A drone's stabilised camera unit, about 45 g with its carrier plate, stands on four soft mounts that keep rotor vibration out of the picture. The rotors hover at 8,000 rpm, or 133 Hz. Each mount joins two parallel plastic plates, each with a 3.4 mm hole, whose facing surfaces are 4.5 mm apart. The upper plate is 1.2 mm thick; the lower one is 1.4 mm, but a recess 4.9 mm across in its underside leaves 1.2 mm round the hole. It has to be fitted by hand from one side at a time, hold in both directions without glue, and work outdoors. That comes to 200,000 mounts a year.

To isolate 133 Hz, the unit should bounce at less than half that rate. I aim for about 55 Hz, which lets through 1/((133/55)² - 1), or a fifth of the shake.

Silicone of 30 Shore A has a modulus of about 1 MPa. A waist 2 mm across and 2.3 mm long then gives 1 x 3.14/2.3 = 1.4 N/mm. Four of them under 45 g come out at 55 Hz, still to be tested on real rubber.

Above and below the waist, the body widens to 5.4 mm flanges that stand on the plates. A 3.4 mm neck fills each hole, and a 4.6 mm head locks behind it. Each head runs down in a cone to a tail 1.6 mm across and 3 mm long: pull the tail and the head follows through the hole.

The shape is round and the same at both ends, so it cannot be fitted upside down. The mould parts along the axis, which frees waist and necks without slides.

The part in build123d (millimetres):

```python
"""Damper. Its waist tunes the gimbal to about 55 Hz, well under the rotors' 130."""

from build123d import *

WALL = 1.2
DAMPER_H, DAMPER_D, DAMPER_NECK, DAMPER_HEAD, DAMPER_WAIST = 4.5, 5.4, 3.4, 4.6, 2
DAMPER_CONE, DAMPER_TAIL = 1.5, (1.6, 3)


def outline(corners):
    """A polygon; a third number rounds that corner."""
    with BuildSketch() as sketch:
        with BuildLine():
            Polyline([c[:2] for c in corners], close=True)
        make_face()
        for x, y, *radius in corners:
            if radius:
                fillet(sketch.vertices().sort_by_distance((x, y, 0))[0], radius[0])
    return sketch.sketch


def turned(profile, mode=Mode.ADD):
    """Revolves a profile (r, z) about z."""
    return revolve(Plane.XZ * outline(profile), Axis.Z, mode=mode)


height = DAMPER_H
waist = DAMPER_WAIST

seat, back = height / 2, height / 2 + WALL
half = [(waist / 2, seat - 1.1), (DAMPER_D / 2, seat - 0.6), (DAMPER_D / 2, seat), (DAMPER_NECK / 2, seat), (DAMPER_NECK / 2, back), (DAMPER_HEAD / 2, back), (DAMPER_HEAD / 2, back + 0.3),
        (DAMPER_TAIL[0] / 2, back + DAMPER_CONE), (DAMPER_TAIL[0] / 2, back + DAMPER_CONE + DAMPER_TAIL[1]), (0, back + DAMPER_CONE + DAMPER_TAIL[1])]
with BuildPart() as part:
    turned([(r, seat + z) for r, z in half] + [(r, seat - z) for r, z in half[::-1]])

result = part.part
```
